On a stacker's carriage each fork is welded to the front of a 30 mm plate, and the plate is notched for the frame's leg. We need a stiffener behind each fork, two per truck, 240 a year. x is from the centreline, z from the floor with the forks down. The notch spans x 125 to 255 and reaches z 78. The fork's flanges meet the plate at x 100 to 110 and 270 to 280, from z 15 to 88, and bring 4.3 kN m. Mast channels run 24 mm behind the plate. Keep clear of a frame tie (top at z 35, inside x 130), a sensor cowl (from z 145 up, inside x 145) and the mast's foot (x 290). A side cheek at x 225 to 240 meets the plate above z 155. A 10 mm cable tube passes at (115, 55).

The fork's moment enters the plate at two flanges with a notch between them, so the stiffener must back both and join them over the gap. It is one S355 plate, 20 mm thick, which leaves 4 mm to the mast channels.

Its bridge runs above the notch from z 78 to 135, 57 mm deep, and stays 10 mm under the cowl. The inner foot reaches down to z 42 behind the inner flange, 7 mm above the frame's tie. The outer foot goes right down to z 15 and up to 250, and spreads the outer flange's load up the plate. Its edge at x 286 passes the mast's foot by 4. Inner corners are rounded by 8 to 10 mm, since sharp ones would start cracks.

Plasma cutting suits this thickness, and only the tube's 10.2 mm hole is drilled. The shape is flat and as cut has no front or back, so the same blank, turned round, serves the other fork. The weld bevels come after cutting and must face the plate, so each truck takes one blank bevelled on one face and one bevelled on the other.

The part in build123d (millimetres):

```python
"""Heel rib. It doubles the plate behind both flanges of a fork and bridges the leg's notch; it is welded all round, and bevelled toward the plate where their edges lie flush. The bevels are not drawn."""

import math
from build123d import *

LEG_X = 190
LEG_W = 120
LEG_Z0 = 25
LEG_T = 50
LEG_Z1 = LEG_Z0 + LEG_T
CARRIAGE_X = 286
LEG_NOTCH_X0, LEG_NOTCH_X1, LEG_NOTCH_Z = LEG_X - LEG_W / 2 - 5, LEG_X + LEG_W / 2 + 5, LEG_Z1 + 3
HEEL_RIB_T, HEEL_RIB_FOOT, HEEL_RIB_BRIDGE, HEEL_RIB_TOP = 20, 42, 135, 250
FORK_W = 180
FORK_H = 73
FORK_TOP = 88
FORK_CABLE = (115, 55)
CONDUIT_D = 10
FRONT = Plane.XZ
CUT = Mode.SUBTRACT


def outline(*corners):
    """A closed outline through corners (u, v), or (u, v, radius) where it is rounded."""
    points, turns = [Vector(c[:2]) for c in corners], []
    for k, (point, corner) in enumerate(zip(points, corners)):
        back, on = (points[k - 1] - point).normalized(), (points[(k + 1) % len(points)] - point).normalized()
        r, half = corner[2] if len(corner) > 2 else 0, math.radians(back.get_angle(on)) / 2
        turns.append((point + back * r / math.tan(half), point + (back + on).normalized() * (r / math.sin(half) - r), point + on * r / math.tan(half)) if r else (point,))
    with BuildSketch() as sketch:
        with BuildLine():
            for k, turn in enumerate(turns):
                if (turn[0] - turns[k - 1][-1]).length > 1e-6:
                    Line(turns[k - 1][-1], turn[0])
                if len(turn) > 1:
                    ThreePointArc(*turn)
        make_face()
    return sketch.sketch


def pad(plane, sketch, start, end, mode=Mode.ADD):
    """Extrudes a sketch from start to end along the plane's normal."""
    extrude(plane.offset(min(start, end)) * sketch, abs(end - start), dir=plane.z_dir, mode=mode)


def boss(plane, d, start, end, *spots, mode=Mode.ADD):
    """Round bosses from start to end along the plane's normal, at the spots or at its origin."""
    with Locations(*[plane.location * Pos(u, v, (start + end) / 2) for u, v in spots or [(0, 0)]]):
        Cylinder(d / 2, abs(end - start), mode=mode)


def drill(plane, d, *spots, span=(-2500, 2500)):
    """Holes along the plane's normal: right through, or over the span."""
    boss(plane, d, *span, *spots, mode=CUT)


def heel_edge(foot):
    """The lower edge from a foot inside the right leg, over the leg, to the carriage's side."""
    return [(LEG_NOTCH_X0, foot), (LEG_NOTCH_X0, LEG_NOTCH_Z, 8), (LEG_NOTCH_X1, LEG_NOTCH_Z, 8), (LEG_NOTCH_X1, FORK_TOP - FORK_H), (CARRIAGE_X, FORK_TOP - FORK_H)]


inner = LEG_X - FORK_W / 2
with BuildPart() as rib:
    pad(FRONT, outline(*heel_edge(HEEL_RIB_FOOT), (CARRIAGE_X, HEEL_RIB_TOP), (LEG_NOTCH_X1, HEEL_RIB_TOP), (LEG_NOTCH_X1, HEEL_RIB_BRIDGE, 10), (inner, HEEL_RIB_BRIDGE, 20), (inner, HEEL_RIB_FOOT)),
        -HEEL_RIB_T / 2, HEEL_RIB_T / 2)
    drill(FRONT, CONDUIT_D + 0.2, FORK_CABLE)

result = rib.part
```
